- Joins one end of a door's bar handle to the glass front; the same part serves both ends.
- Datum: centre of the foot, which stands on a rubber pad 36 mm across. Heights run away from the door.
- An M6 nut sits in the door behind the foot's centre. Its screw goes in from the front, with a head 10 mm across.
- The handle tube is 32 mm across. Its axis runs parallel to the glass at 60 mm height, and its end lies 39.3 mm from the foot's axis.
- A coloured cap, a 2 mm shell, closes the outside of the bend and hides the screw. Its 10.2 mm peg lies on the foot's axis and is gripped by a 10 x 1.5 mm O-ring at 33 to 34.5 mm height. The cap pulls off by hand.
- Hand load on the handle: 200 N.
- Wiped with detergent and 70% ethanol.
- 1,600 a year.

A hollow bend with a screw seat, a tube socket and a cap seat is one shot in a mould, so the elbow is injection moulded. Glass-filled PA6 gives the stiffness a door handle needs and stands ethanol.

- **Open bend.** The outer half of the bend is left away for the cap to close. A closed hollow bend would trap its core; this one lets it draw straight out, with 1 degree of draft at the root. Only the tube socket needs a slide.
- **Walls.** The shell is 2.5 mm thick, 1.8 mm at the socket's mouth. It is 35 mm across at the foot, so it stands wholly on the pad.
- **Socket.** It is 15 mm deep and 32.1 mm across at its floor, widening to 32.4 mm at the mouth, so the tube enters easily and leaves room for adhesive.
- **Central boss.** Its bore, 10.4 mm at the bottom, lets the screw head down to a 3 mm floor. Higher up, a shoulder at 33 mm carries the O-ring in a 12.6 mm bore, which squeezes the ring's 13 mm outside.

The part in build123d (millimetres):

```python
"""Handle elbow."""

from math import radians, tan
from build123d import *

CLEAR = {3: 3.4, 4: 4.5, 5: 5.5, 6: 6.6}  # clearance holes
HANDLE_D = 32
ELBOW_R, ELBOW_RISE, ELBOW_BEND, COLLAR, SOCKET, ELBOW_WALL, CAP_WALL = 18, 28, 32, 22, 15, 2.5, 2
ELBOW_H = ELBOW_RISE + ELBOW_BEND
ELBOW_END = ELBOW_BEND + COLLAR
BOSS_D = 17
BOSS_BORE = 12.6
BOSS_H = 40
BOSS_FLOOR = 3
PEG_GRIP = 3
RING_SEAT = 33
DRAFT = 1
X, Y, Z = Vector(1, 0, 0), Vector(0, 1, 0), Vector(0, 0, 1)
CUT = Mode.SUBTRACT


def raise_sketch(sketch, axis, span, mode):
    plane = Plane.YZ if axis == X else Plane.XZ if axis == Y else Plane.XY
    extrude(Pos(axis * span[0]) * (plane * sketch), span[1] - span[0], dir=axis, mode=mode)


def outline(corners):
    """A polygon; a third number rounds that corner."""
    with BuildSketch() as drawn:
        Polygon(*[c[:2] for c in corners], align=None)
        for u, v, radius in (c for c in corners if len(c) == 3):
            fillet(drawn.vertices().sort_by_distance((u, v, 0))[0], radius)
    return drawn.sketch


def rounds(axis, places, d, span, mode=Mode.ADD):
    with BuildSketch() as drawn, Locations(*places):
        Circle(d / 2)
    raise_sketch(drawn.sketch, axis, span, mode)


def holes(axis, places, d, span):
    rounds(axis, places, d, span, CUT)


def turned(profile):
    """A half section of (r, z), revolved about z."""
    with BuildPart() as body:
        revolve(Plane.XZ * outline(profile), Axis.Z)
    return body.part


def at(point, way=Z):
    """The place of a piece whose own z points that way."""
    return Plane(point, x_dir=Y if abs(way.X) > 0.9 else X, z_dir=way).location


def elbow_body(radius, lean, end=ELBOW_END):
    """The handle's bend as a solid rod; lean widens its root, for draft."""
    with BuildPart() as p:
        Cone(radius + lean * ELBOW_RISE * tan(radians(DRAFT)), radius, ELBOW_RISE, align=(Align.CENTER, Align.CENTER, Align.MIN))
        with BuildSketch(Plane.XY.offset(ELBOW_RISE)):
            Circle(radius)
        revolve(axis=Axis((ELBOW_BEND, 0, ELBOW_RISE), Y), revolution_arc=90)
        if end > ELBOW_BEND:
            rounds(X, [(0, ELBOW_H)], 2 * radius, (ELBOW_BEND, end))
    return p.part


def cap_side(*beyond):
    """The room outside the bend's middle line, closed by the given corners."""
    with BuildPart() as p:
        with BuildSketch(Plane.XZ):
            with BuildLine():
                RadiusArc((0, ELBOW_RISE), (ELBOW_BEND, ELBOW_H), ELBOW_BEND)
                Polyline((ELBOW_BEND, ELBOW_H), *beyond, (-60, 110), (-60, 0), (-1, 0), (0, ELBOW_RISE))
            make_face()
        extrude(amount=60, both=True)
    return p.part


CAP_TIP = (ELBOW_BEND + 30, 110)


def tube_socket(length=SOCKET):
    r = HANDLE_D / 2 + 0.05
    return at((ELBOW_END - SOCKET, 0, ELBOW_H), X) * turned([(0, 0), (r, 0), (r + 0.01 * length, length), (0, length)])


with BuildPart() as p:
    add(elbow_body(ELBOW_R, -1))
    add(elbow_body(ELBOW_R - ELBOW_WALL, -1), mode=CUT)
    add(cap_side(CAP_TIP), mode=CUT)
    add(tube_socket(), mode=CUT)
    rounds(Z, [(0, 0)], 2 * (ELBOW_R - CAP_WALL), (0, BOSS_FLOOR))
    r, bore = BOSS_D / 2, BOSS_BORE / 2
    seat = [(bore + 0.2, BOSS_H), (bore, RING_SEAT + PEG_GRIP), (bore, RING_SEAT), (bore - 0.7, RING_SEAT)]  # the O-ring lies on this shoulder
    add(turned([(bore - 1.1, BOSS_FLOOR), (r, BOSS_FLOOR), (r - 0.5, BOSS_H), *seat]))
    holes(Z, [(0, 0)], CLEAR[6], (0, BOSS_FLOOR))

result = p.part
```
